The claw is the one moving contact of a chuck that grips 300 ±0.2 mm wafers, 0.775 mm thick, by the rim. A spring pulls it inward with 4.2 N and so pushes the wafer against two fixed stops.

Radii count from the spindle's axis with the claw shut; height zero is the wafer's underside at radius 150.

- Travel: 3 mm outward. Shut without a wafer, its gripping face must be 0.7 mm inside radius 150, so that a missing wafer is noticed.
- Carrier: top at -6.2, 4.8 mm wide, square end at radius 138.1, 1.8 mm hole at 136 through 1.7 mm, open from below.
- Arm slot: 5.2 mm wide, to radius 143.9.
- Fork that bears the wafer: gap 5.4 mm, floor at -3.2 from radius 144; its seat falls 4° inward.
- Above: a 4 mm robot hand passes under a wafer at 11.6; at full lift a sensor head is at 5.

Wafers arrive up to 1 mm off centre, with the claw open. Touch only the outer 2 mm. Alcohol wiping, changed on the machine. 300 a year.

The claw should push the wafer and not carry it. Its gripping face is at radius 149.3 when shut, and its top falls 4° inward. Moved out 0.7 mm onto a wafer, that top lies 0.7 x tan 4° = 0.05 mm below the fork's seat, so the weight stays on the fork.

The face is 2 mm high. It can be that tall because the open claw stands at 152.3, clear of a wafer that arrives 1 mm off. It reaches 1.6 mm over the middle of the wafer's edge, so the wafer does not slip over it if the grip tips the claw. The top is at 3.9 mm and leaves the hand 7.7 mm.

A width of 4.8 mm runs free in both slot and fork. One M1.6 screw from below holds the claw, and a heel over the carrier's square end stops it from twisting.

PEEK is softer than silicon and stands alcohol; it is milled. Beside the heel the overhang is 1.9 mm thick and sees 4.2 x 2.1 / 3.0 = 2.9 MPa in bending.

The part in CadQuery (millimetres):

```python
"""Claw. The moving pad, along y (outward), about its screw; z = 0 on the carrier's top, 6.2 under the brief's height zero.

Names that end in _Z are heights over the machine's floor; SEAT_Z is the brief's height zero.
"""

import math
import cadquery as cq

WAFER_R = 150  # SEMI M1 wafer, 300 x 0.775
SEAT_Z = 175.5
RAMP = math.tan(math.radians(4))
JAW_OVERTRAVEL = 0.7
CLAW_THREAD = (1.6, 3.9)
PAD_LIP, PAD_WALL_H, PAD_CHAMFER = 2.5, 0.7, 1.5
CLAW_WALL_H = 2  # the claw is open while a wafer is laid, so its wall can stand well over the rim
PAD_LEAD_IN = (1.5, 3.2)
PAD_TOP_Z = SEAT_Z + PAD_WALL_H + PAD_LEAD_IN[1]
PAD_BELLY = (2.7, 2, 0.5)  # under the wafer's seat: at the heel, the lead-in and the tip
PAD_W = 4.8
CLAW_SCREW_Y = 136
CLAW_ROOT, CLAW_FOOT_END, CLAW_HEEL_YS, CLAW_HEEL_H, CLAW_WALL = 133.3, 139, (138.1, 139.6), 1, WAFER_R - JAW_OVERTRAVEL
CLAW_Z = 169.3
PITCH = {1.6: 0.35, 2: 0.4, 2.5: 0.45, 3: 0.5, 4: 0.7, 6: 1}


def about(points, origin):
    return [(a - origin[0], b - origin[1]) for a, b in points]


def slab(corners, width):
    """A plate across x, centred, through corners (y, z)."""
    return cq.Workplane("YZ").polyline(corners).close().extrude(width / 2, both=True)


def oblong(across, along):
    return [(across[i], along[k]) for i, k in ((0, 0), (1, 0), (1, 1), (0, 1))]


def drill(d, depth):
    return cq.Workplane("XY").circle(d / 2).extrude(depth)


def tap(m, depth):
    """A blind thread; the tap drill runs two pitches further."""
    return drill(m, depth).union(drill(m - PITCH[m], depth + 2 * PITCH[m]))


def pad_ramp(root, wall):
    """The ends of a pad's ramp as (radius, z), from the wall down."""
    return [(r, SEAT_Z - RAMP * (WAFER_R - r)) for r in (wall, root + PAD_CHAMFER)]


def pad_side(root, heel, wall, foot, wall_h):
    """A rim pad's side as (radius, z): the foot from root to heel, the lip with its lead-in and wall, and the ramp."""
    tip, mouth, ramp = wall + PAD_LIP, wall + PAD_LEAD_IN[0], pad_ramp(root, wall)
    belly = [(r, SEAT_Z - drop) for r, drop in zip((heel, mouth, tip), PAD_BELLY)]
    return [(root, foot), (heel, foot), *belly, (tip, PAD_TOP_Z), (mouth, PAD_TOP_Z), (wall, SEAT_Z + wall_h), *ramp, (root, ramp[1][1] - PAD_CHAMFER)]


own, heel = (CLAW_SCREW_Y, CLAW_Z), oblong(CLAW_HEEL_YS, (CLAW_Z - CLAW_HEEL_H, SEAT_Z - PAD_BELLY[1]))
claw = (
    slab(about(pad_side(CLAW_ROOT, CLAW_FOOT_END, CLAW_WALL, CLAW_Z, CLAW_WALL_H), own), PAD_W)
    .union(slab(about(heel, own), PAD_W))  # a heel over the carrier's end keeps it straight
    .cut(tap(*CLAW_THREAD))
)

result = claw
```
